A tracked robot has a box-shaped hull of welded mild steel sheet. Its tracks hang outside the two side walls and try to fold these inwards. A cross member on the floor has to stop that, at two places along the hull.

- The side walls are 4 mm thick and their inner faces stand 446 mm apart, parallel.
- The member lies on the flat floor, square to the walls, and joins both of them permanently.
- Each wall brings in a bending moment of 0.25 kN m about the hull's long axis. Assume that one member takes it alone.
- One of the two places is regularly wet with fire water; the whole hull is painted after joining.
- 240 are needed a year.

The load is plain bending over a short span, so a closed section that can be bought by the metre does the job. I take 40 × 40 × 2 mm square tube in S235, the same kind of steel as the walls, so it welds to them without trouble.

Its section modulus is about 3.5 cm³, and 0.25 kN m gives 250,000 / 3,500 = 71 MPa. That is under a third of the yield strength and leaves room for the weld.

The tube is sawn square to 446 mm, the full distance between the walls. Its ends then butt on both walls and set their spacing during welding. A flat side rests on the floor. There are no holes or end plates: the walls cover the ends, and the saw cut is the only operation before welding and powder coating.

Butting alone does not keep water out. The lower edge of each end lies on the floor, where the torch can't reach it, and paint can't get under the tube. At the wet place fire water would creep in there and rust the bare inside. So the ends are welded without a break up both sides and over the top, and at the wet place both long lower edges are also welded to the floor, from wall to wall, before coating.

The ends then have no bead below, just where the load pulls: the ground pushes the tracks up, and the tube sags. Three beads with a 2 mm throat have a section modulus of only about 1.6 cm³, and 250,000 / 1,600 = 156 MPa, over twice the stress in the tube. So at the dry place one long lower edge is welded to the floor as well, from wall to wall. The floor, itself welded to the walls, then takes the pull of 250,000 / 40 = 6,250 N. Half the length of one such bead, 223 × 2 mm, passes it on at 14 MPa.

CAD program (CadQuery, mm):

```python
"""Cross tube."""

import cadquery as cq

HULL_X = 227
HULL_T = 4
INSIDE_X = HULL_X - HULL_T
TUBE = 40
TUBE_WALL = 2

bore = (
    cq.Workplane("XY")
    .box(2 * INSIDE_X, TUBE - 2 * TUBE_WALL, TUBE - 2 * TUBE_WALL)
    .edges("|X")
    .fillet(TUBE_WALL)
)

tube = (
    cq.Workplane("XY")
    .box(2 * INSIDE_X, TUBE, TUBE)
    .edges("|X")
    .fillet(2 * TUBE_WALL)
    .cut(bore)
)

result = tube
```
